- Thumb and finger turn this wheel up to 18 times to set a hand pipette's volume, often in gloves.
- Datum: a shoulder, 12.8 mm across, on the drive sleeve that carries it. Above the shoulder the sleeve is 12.4 mm across and 5 mm high. Four keys, 2 mm wide and 2.5 mm high, stand out to 13.1 mm. A groove 0.35 mm deep has a flat upper face at 3.8 mm. For 12 mm below the shoulder the sleeve is up to 13.2 mm across.
- The wheel sits in a hole in the handle, 21.4 mm across, whose edge rises to 5.3 mm below the datum.
- A lock slider rises beneath it, 8.4 to 11 mm from the axis. The wheel must stop it 11.5 mm below the datum, against 20 N.
- The plunger button comes down to 7.5 mm above the datum.
- Torque: 0.3 N·m at worst.
- Wiped with 70% ethanol, 5 to 40 °C. 50,000 a year.

At 0.3 N·m the fingers push 300/10.2 = 29 N round the rim, too much for a smooth wheel in a wet glove. Sixteen flutes, about 0.5 mm deep, give them a hold. The wheel is moulded in acetal, which stands ethanol and is springy enough to snap on.

It is 20.7 mm across at the lower rim, which leaves nearly 0.4 mm round it in the handle's hole. The wall is a skirt 1.7 mm thick, 1.3 mm behind the flutes, instead of a solid disc that would sink as it cools. The skirt reaches down 11.5 mm, so its rim is the slider's upper stop.

An inner bead, 0.35 mm high, snaps into the sleeve's groove. It slopes below, to ride over the sleeve's end, and is square on top, so a pull doesn't free it. Four keyways with 0.05 mm a side carry the torque, so the bead only holds.

The wheel seats on a flat at the datum, from the bore out to 13.2 mm across, and its underside slopes down only from there. If it sloped straight from the bore, it would meet the shoulder's outer edge 0.09 mm early, and the bead would stay as much too high for its groove unless the edge were crushed.

The top is domed and carries sixteen almond-shaped ridges in line with the flutes.

The part in build123d (millimetres):

```python
"""Volume wheel. Its lower rim is at z = 0, and the sleeve's shoulder, the datum, at z = 11.5.

WHEEL_Z, WHEEL_BAND, WHEEL_TOP and BEAD_Z are heights above the handle's lower rim.
"""

from build123d import *

WHEEL_Z, WHEEL_BAND, WHEEL_TOP, WHEEL_R, FLUTES = 99, 110.5, 115.5, 10.25, 16
SEAT_R = 6.2
BEAD, BEAD_Z, KEYS = 0.35, WHEEL_TOP - 1.2, 4  # the wheel snaps on the sleeve

band, bead, top = WHEEL_BAND - WHEEL_Z, BEAD_Z - WHEEL_Z, WHEEL_TOP - WHEEL_Z
with BuildPart() as almond:
    with BuildSketch(Plane.XZ):
        with BuildLine():
            ThreePointArc((0, -2.6), (1, 0), (0, 2.6))
            Line((0, 2.6), (0, -2.6))
        make_face()
    revolve(axis=Axis.Z)
with BuildPart() as wheel:
    with BuildSketch(Plane.XZ):
        with BuildLine():
            Polyline((7, top), (SEAT_R, top), (SEAT_R, bead), (SEAT_R - BEAD, bead), (SEAT_R - BEAD, bead - 0.4), (SEAT_R, bead - 1.2), (SEAT_R, band), (SEAT_R + 0.4, band),  # flat on the sleeve's shoulder
                     (WHEEL_R - 1.8, band - 1), (WHEEL_R - 1.65, 0), (WHEEL_R + 0.08, 0), (WHEEL_R - 0.05, band - 0.3), (WHEEL_R - 0.7, band))
            RadiusArc((WHEEL_R - 0.7, band), (7, top), -12)
        make_face()
    revolve(axis=Axis.Z)
    with PolarLocations(WHEEL_R + 0.75, FLUTES):
        Cone(1.1, 1.3, band, align=(Align.CENTER, Align.CENTER, Align.MIN), mode=Mode.SUBTRACT)
    with PolarLocations(0, FLUTES):
        add(Pos(8, 0, band + 2.2) * Rot(0, -26, 0) * almond.part)
    with Locations((0, 0, band)), PolarLocations(SEAT_R, KEYS):  # keyways
        Box(0.9, 2.1, 5.1, mode=Mode.SUBTRACT)

result = wheel.part
```
